Job: hold the fixed bearings of a robot's vertical ball screw, which a belt drives from above. 400 a year, dry indoor use. Millimetres: x from the face toward the slider, y from the centreline, z from the axis's back. Seat at z7: M4 screws at x5.5/22.5, y±13; 4 mm pins at x5.5/22.5, y0. Screw axis at z42. Two 10x26x8 angular contact bearings start at x3; an M28x1 ring, 8 long, clamps them from the top end. A plate closes that end at x28. The lock nut's set screw at x24.5 needs a key from the front, and the ring needs locking. A cover lies at z65 on a flat only 43 wide, with M3 screws at x15, y±14. Two 8 mm bumpers with M3 studs stand at y±21, z27.5, and bring 0.7 kN in a crash. The opening for fitting is 57 wide. The belt pulls 100 N at x48; thrust peaks at 540 N.

The plate at x 28 sets the length: 3 mm of shoulder, 16 of bearings and 9 for the ring, which ends 1 mm below the face. I mill the block from 6061-T6.

The bore steps from 21 to 26 to 28 mm toward the top, so shoulder, bearing seat and thread are cut from one side in one set-up and stay in line. The 21 mm shoulder touches only the bearing's outer ring.

The block is 42 mm wide, so its top lies wholly under the 43 mm flat of the cover and the cover cannot rock. The bumpers stand wider than that, so a rib 50 mm wide and 12 mm high backs them; it still passes the 57 mm opening.

An M3 hole in the front at x 24.5 first lets the key reach the lock nut, then takes the set screw that locks the ring. The pins are pressed into this block, so it comes off and returns to the same place.

The model, in build123d:

```python
"""Z housing."""

import math
from types import SimpleNamespace as Sizes
from build123d import *

PITCH = {2: 0.4, 3: 0.5, 4: 0.7, 5: 0.8, 6: 1.0}
PIN = 4
DOWEL = 5
PRESS, SLIP, PIN_DEPTH = 0.02, 0.02, 6  # reamed so much under, and so much over
LEAD_IN = 0.5
UP = (0, 0, 1)
DOWN = (0, 0, -1)
FORE = (-1, 0, 0)
AFT = (1, 0, 0)


def grid(xs, ys):
    return [(x, y) for x in xs for y in ys]


def both(*sizes):
    return [side * size for size in sizes for side in (-1, 1)]


def row(first, last, count):
    return [first + (last - first) * k / (count - 1) for k in range(count)]


PLATE_T = 12
POST_H = 22
PAD_H = 12
PLATE_TOP = PAD_H + POST_H + PLATE_T
RISER_T = 12
RISER_TOP = PLATE_TOP + RISER_T
GUIDE_EG15 = Sizes(size="Large", width=15, rail_h=12.5, height=24, under=4.5, block_w=34, block_l=56.8, holes=(26, 26), tapped=6, block_screw=(4, 12),
                   screw=(4, 14), pitch=60, sunk=5.3, inlet=(7, 5.7, 18.5))  # inlet: diameter, length and height of the grease nipple
GUIDE_MGW12 = Sizes(size="Wide", width=24, rail_h=8.5, height=14, under=3.4, block_w=40, block_l=46.1, holes=(15, 28), tapped=3.6, block_screw=(3, 6),
                    screw=(4, 10), pitch=40, sunk=4.5, inlet=(2, 0, 11.2))  # an oil hole in place of the nipple
GUIDE_MGN15 = Sizes(size="Small", width=15, rail_h=10, height=16, under=4, block_w=32, block_l=42.1, holes=(20, 25), tapped=4, block_screw=(3, 6),
                    screw=(3, 10), pitch=40, sunk=4.5, inlet=(4.5, 4.5, 13))
DRIVE_15 = Sizes(size="Large", free_size="Large", d=15, root=12.6, journal=12, end=10, fixed=(12, 28, 8), free=(10, 26, 8), clip=(9.6, 13, 1), lock_nut=(19, 8),
                 shoulder=4, shoulder_d=24, ring=30, ring_bore=23, spacer_d=16.5, coupling=(32, 28), hub_screw=(3, 10, 11.5), coupling_room=36,
                 nut_d=28, nut_l=42, flange=(46, 40, 32, 8), nut_holes=(15.5, 11.5), nut_screw=4)
DRIVE_12 = Sizes(size="Small", free_size="Small", d=12, root=10.2, journal=8, end=6, fixed=(8, 22, 7), free=(8, 22, 7), clip=(7.6, 10.5, 0.8), lock_nut=(14, 6.5),
                 shoulder=3, shoulder_d=18, ring=24, ring_bore=17.5, spacer_d=12, coupling=(19, 20), hub_screw=(2, 6, 6.5), coupling_room=26,
                 nut_d=22, nut_l=30, flange=(36, 30, 26, 6), nut_holes=(11.5, 9.5), nut_screw=3)
DRIVE_12_BELT = Sizes(**vars(DRIVE_12) | dict(size="Medium", journal=10, end=8, fixed=(10, 26, 8), lock_nut=(16, 8), shoulder_d=21, ring=28, ring_bore=20, spacer_d=14.5))
SERVO_200 = Sizes(square=60, length=70, flange=6, pilot=50, pilot_h=3, circle=70, screw=5, shaft=14, shaft_l=30, brake=0, torque=0.64, peak=1.91)
SERVO_100 = Sizes(square=40, length=68.5, flange=5, pilot=30, pilot_h=2.5, circle=46, screw=4, shaft=8, shaft_l=25, brake=0, torque=0.32, peak=0.95)
SERVO_100_BRAKE = Sizes(**vars(SERVO_100) | dict(length=109, brake=40.5))
BUMPER_16 = Sizes(piece="Large bumper", d=16, h=20, stud=4)  # X: 10 J in 8 mm, 3.1 kN
BUMPER_12 = Sizes(piece="Medium bumper", d=12, h=16, stud=4)  # Y: 4.5 J in 6.5 mm, 1.8 kN
BUMPER_8 = Sizes(piece="Bumper", d=8, h=10, stud=3)  # Z: 1.1 J in 4 mm, 0.7 kN
BUMPER_STUD = 5
SPACER_L = 3
RING_L = 8
FINE_PITCH = 1
LOCK_X = 5.5
LOCK_SCREW = 3
COVER_T = 3
SEAT_DEPTH = 1
RAIL_GAP = 0.5
END_SCREW_INSET = 6
RIB_MARGIN = 2
TABLE_GAP = 1.5
FLAG_T = 1
COVER_SCREW_Y = 14


class Module:
    """The sizes that follow from a module's own."""

    def __init__(self):
        d, g = self.drive, self.guide
        self.seat = self.floor - SEAT_DEPTH
        self.deck = self.seat + g.height
        self.wing_top = self.height + TABLE_GAP
        self.table_top = self.wing_top + self.table_t
        self.cover_under = self.height - COVER_T
        self.first = (self.end_l + self.housing_x - self.stroke) / 2
        self.last = self.first + self.stroke
        reach = self.slider_l / 2 + self.bumper.h
        self.range = [self.end_l + reach - self.at, self.housing_x - reach - self.at]  # from bumper to bumper
        self.bearings_end = d.shoulder + 2 * d.fixed[2]
        self.thread_end = self.bearings_end + SPACER_L + d.lock_nut[1] + 1
        self.motor_x = self.housing_x + self.housing_l
        self.free_x = self.end_l - 1 - d.free[2]
        self.rail_x = self.end_l + RAIL_GAP
        self.rail_l = self.housing_x - RAIL_GAP - self.rail_x
        holes = int((self.rail_l - 20) // g.pitch) + 1
        self.rail_holes = [self.rail_l / 2 + (k - (holes - 1) / 2) * g.pitch for k in range(holes)]
        self.rail_screws = grid([self.rail_x + x for x in self.rail_holes], self.rails)
        self.blocks = grid(both(self.block_x), self.rails)
        self.block_screws = [(x + u, y + v) for x, y in self.blocks for u, v in grid(both(g.holes[0] / 2), both(g.holes[1] / 2))]
        self.datum_y = max(self.rails) - g.block_w / 2 if self.keel else g.block_w / 2
        self.bumpers = grid(both(self.bumper_y), [self.bumper_z])
        self.rib = [self.bumper_z + z for z in both(self.bumper.d / 2 + RIB_MARGIN)]
        self.nut_screws = [(y, self.axis + z) for y, z in grid(both(d.nut_holes[0]), both(d.nut_holes[1]))]
        self.motor_screws = grid(both(self.motor.circle / 8 ** 0.5), both(self.motor.circle / 8 ** 0.5))
        self.wing_screws = grid(self.wing_screw_xs, both(self.wing_screw_y))
        self.wing_pins = [(-self.wing_pin_x, -self.wing_screw_y), (self.wing_pin_x, self.wing_screw_y)]
        self.end_screws, self.end_pins = (grid([self.end_l - END_SCREW_INSET], ys) for ys in (self.end_screw_ys, both(self.end_pin_y)))
        self.housing_pins = [(x, 0) for x in sorted({x for x, _ in self.housing_screws})]
        self.block_pins = self.end_pins + [(self.housing_x + x, y) for x, y in self.housing_pins]
        self.cover_screws = grid((self.end_cover_x, self.housing_x + self.housing_cover_x), both(COVER_SCREW_Y)) if not self.cover_ports else []
        self.board_y = self.flag_y - FLAG_T / 2
        self.board_x = self.first + self.flag_x - 32
        self.board_l = self.stroke + 68
        self.board_holes = row(5, self.stroke + 49, math.ceil((self.stroke + 44) / 150) + 1)
        self.sensors = (27, self.stroke + 17, self.stroke + 37)  # near limit, home, far limit; home lies at the motor end, so Z homes upward
        self.board_screws = [(self.board_x + x, self.board_y) for x in self.board_holes]


class BaseSlide(Module):
    name, stroke, lead, at = "X", 250, 20, 269
    length, width, height, wall_top, wall, lip, groove = 584, 130, 76, 55, 5, 59, 15
    ports, cover_ports, cover_half, channel = grid(both(60), [27]) + grid(both(29), [6]), grid(both(35), [71.5]), 56, 42
    table_l, table_t, wing, recess = 130, 9, 67, 30
    guide, drive, motor, floor, axis = GUIDE_EG15, DRIVE_15, SERVO_200, 10, 41
    rails, block_x, slider_l = both(38), 30, 108
    half, shelf_top, keel, keel_z, nut_x, pocket, pocket_r, web = 57.5, 66.5, 20.5, 24, 48, 26, 5.5, 8
    wing_screw, wing_screw_xs, wing_screw_y, wing_pin_x = 4, (-44, 0, 44), 62, 25
    table_screw, table_holes, table_dowel, table_dowels = 6, grid(both(48), both(48)), DOWEL + SLIP, grid([0], both(48))
    bumper, bumper_y, bumper_z = BUMPER_16, 36, 45
    end_l, end_half, end_top, end_screw_ys, end_pin_y, block_screw = 18, 46, 66, both(8, 40), 20, 5
    housing_x, housing_l, housing_half, housing_top, housing_screws = 427, 77, 30, 71.5, grid((10, 60), both(12))
    flag_x, flag_y, socket, earth = 20, -12, (-40, 24), (512, -52)
    mount_screw, mount_holes, mount_dowels = 6, grid((40, 292, 544), both(53.5)), grid((166, 418), [53.5])


class SmallModule(Module):
    height, wall_top, groove, cover_ports, end_cover_x = 68, 53, 26, [], 10
    table_l, table_t = 110, 9
    floor, axis, rails = 8, 42, [0]
    shelf_top, keel, nut_x, pocket, pocket_r, web = 60.5, 0, 11, 19.5, 4.5, 5.5
    end_l, end_top, block_screw = 16, 65, 4
    housing_half, housing_top, flag_x, wing_pin_x, table_screw, mount_screw = 22, 65, 0, 0, 5, 5


class Arm(SmallModule):
    name, stroke, lead, at, motor = "Y", 300, 20, 281, SERVO_100
    length, width, lip, cover_half, channel, wing, recess = 584, 86, 34, 32, 0, 43, 14
    wall, earth = 8, (560, 28)
    ports, socket = grid(both(37.5), (12, 40)), (0, 24)
    table_l = 100  # shorter than the adapter, so that it stays clear of the cover's screws when the bumpers are squeezed
    table_holes, table_dowel, table_dowels = grid(both(41), both(36)), DOWEL + SLIP, grid([0], both(24))
    guide, block_x, drive = GUIDE_MGW12, 23.5, DRIVE_12  # the wide rail bears Z's 9 N m of roll with 140 N m static
    slider_l, half, flag_y, wing_screw, wing_screw_xs, wing_screw_y = 78, 32, -26.5, 4, both(22), 38
    bumper, bumper_y, bumper_z, end_half, end_screw_ys, end_pin_y = BUMPER_12, 25, 42, 31, both(6, 25), 15
    housing_x, housing_l, housing_cover_x, housing_screws = 433, 64, 10, grid((8, 46), both(13))
    mount_holes, mount_dowels = grid((437, 487, 537), both(29)), grid((462, 512), [0])


class Upright(SmallModule):
    name, stroke, lead, at, motor = "Z", 150, 10, 145, SERVO_100_BRAKE
    length, width, wall, lip, cover_half, channel, wing, recess = 310, 68, 4, 28.5, 26, 10, 36, 14
    ports = grid(both(29.5), (5.5, 43))
    wing_screw, wing_screw_xs, wing_screw_y, housing_cover_x = 3, both(40), 31.5, 15
    table_holes = grid(both(20, 40), both(22.5))  # the tool face
    table_dowel, table_dowels = PIN, grid([0], both(22.5))
    guide, block_x, drive, slider_l, half, flag_y = GUIDE_MGN15, 25, DRIVE_12_BELT, 90, 25, -22.5
    bumper, bumper_y, bumper_z, end_half, end_screw_ys, end_pin_y = BUMPER_8, 21, 27.5, 25, both(20), 10
    housing_x, housing_l, housing_screws = 282, 28, grid((5.5, 22.5), both(13))
    housing_half = 21  # its top lies within the flat of the cover's underside
    mount_holes, mount_dowels = grid((94, 134), both(22)), grid([114], both(22))


X, Y, Z = BaseSlide(), Arm(), Upright()
LEAD_WAY_L, LEAD_WAY_Y, LEAD_WAY_H = 58, -17, 8  # the sensor lead is laid from the side into this rebate of the X housing
X_CENTRE, X_START, ARM_BACK, ARM_Z, Y_START, Z_BOTTOM = 236, -294, -28, 199, -251, 85
ADAPTER_T = 12
X.place = Plane((X_CENTRE, X_START, RISER_TOP), (0, 1, 0), UP).location
Y.place = Plane((Y_START, ARM_BACK, ARM_Z), (1, 0, 0), (0, -1, 0)).location
Z.place = Plane((Y_START + Y.at, ARM_BACK - Y.table_top - ADAPTER_T, Z_BOTTOM), UP, (0, -1, 0)).location
HEAD_PLATE_T = 8
MOTOR_PLATE_T = 5
PULLEY_FACE = 12
PULLEY_HUB = 7
PULLEY_Z, PULLEY_L = HEAD_PLATE_T + MOTOR_PLATE_T + 1, PULLEY_FACE + PULLEY_HUB
Z.thread_end, Z.screw_end = Z.length + PULLEY_Z - Z.housing_x, Z.length + PULLEY_Z + PULLEY_L
for module in (X, Y):
    module.screw_end = module.motor_x - module.motor.shaft_l - 1
PLUG_REACH, Y.plug_drop, Z.plug_drop = 28, 29, 45


def facing(way, level, points):
    """Places on a face that looks along an axis; the points give the two other coordinates."""
    k = [abs(w) for w in way].index(1)
    return [Plane((*p[:k], level, *p[k:]), z_dir=way).location for p in points]


def block(xs, ys, zs, mode=Mode.ADD):
    with Locations((min(xs), min(ys), min(zs))):
        Box(max(xs) - min(xs), max(ys) - min(ys), max(zs) - min(zs), align=Align.MIN, mode=mode)


def drilled(places, d, depth):
    with Locations(*places):
        Cylinder(d / 2, depth, align=(Align.CENTER, Align.CENTER, Align.MAX), mode=Mode.SUBTRACT)


def tapped(places, size, depth):
    """A blind thread, with its core hole three pitches deeper."""
    drilled(places, size, depth)
    drilled(places, size - PITCH[size], depth + 3 * PITCH[size])


def turned(points, plane=Plane.XZ, mode=Mode.ADD):
    """Revolves an outline of (radius, height) points about the plane's second axis."""
    with BuildSketch(plane) as outline:
        Polygon(*points, align=None)
    revolve(outline.sketch, Axis(plane.origin, plane.y_dir), mode=mode)


def along_screw(m):
    return Plane((0, 0, m.axis), (0, 1, 0), DOWN)


def housing_bore(m):
    """(radius, x) from the shoulder to the motor: bearing seat H7, the ring's thread, the coupling's room, pilot H7."""
    d, seat, ring = m.drive, m.drive.fixed[1] / 2, m.drive.ring / 2
    core, ring_end = ring - FINE_PITCH / 2, m.bearings_end + RING_L + 1
    points = [(d.shoulder_d / 2, 0), (d.shoulder_d / 2, d.shoulder), (seat, d.shoulder), (seat, m.bearings_end - 0.5), (core, m.bearings_end),
              (core, m.bearings_end + 2), (ring, m.bearings_end + 2), (ring, ring_end)]
    if m is not Z:
        pilot, pilot_x = m.motor.pilot / 2, m.housing_l - m.motor.pilot_h - 1
        points += [(d.coupling_room / 2, ring_end), (d.coupling_room / 2, pilot_x), (pilot, pilot_x), (pilot, m.housing_l - LEAD_IN), (pilot + LEAD_IN, m.housing_l)]
    return points


m = Z

with BuildPart() as support:
    block((0, m.housing_l), both(m.housing_half), (m.seat, m.housing_top))
    block((0, m.housing_l), both(m.end_half), m.rib)
    turned([(0, 0), *housing_bore(m), (0, m.housing_l)], along_screw(m), Mode.SUBTRACT)
    if m is not Z:
        # The coupling's clamp screws are reached through this window.
        with BuildSketch(Plane.XY.offset(m.housing_top)), Locations((m.screw_end - m.housing_x + 2, 0)):
            RectangleRounded(m.drive.coupling[1] + 2, m.drive.coupling_room - 2, 4.5)
        extrude(amount=m.axis - m.housing_top, mode=Mode.SUBTRACT)
        tapped(facing(AFT, m.housing_l, [(y, m.axis + z) for y, z in m.motor_screws]), m.motor.screw, 9.5)
    if m is X:
        with BuildSketch(Plane.XY.offset(m.seat)), Locations((0, LEAD_WAY_Y - m.housing_half / 2)):
            RectangleRounded(2 * LEAD_WAY_L, m.housing_half, 8.5)
        extrude(amount=LEAD_WAY_H, mode=Mode.SUBTRACT)
    tapped(facing(DOWN, m.seat, m.housing_screws), m.block_screw, 10)
    # The key reaches the lock nut's set screw through this hole; then the ring's set screw goes into it.
    drilled(facing(UP, m.housing_top, [(m.bearings_end + LOCK_X, 0)]), LOCK_SCREW, m.housing_top - m.axis)
    drilled(facing(DOWN, m.seat, m.housing_pins), PIN - PRESS, PIN_DEPTH)
    tapped(facing(FORE, 0, m.bumpers), m.bumper.stud, BUMPER_STUD + 1.5)
    if m.cover_screws:
        tapped(facing(UP, m.housing_top, grid([m.housing_cover_x], both(COVER_SCREW_Y))), 3, 6.5)

result = support.part
```
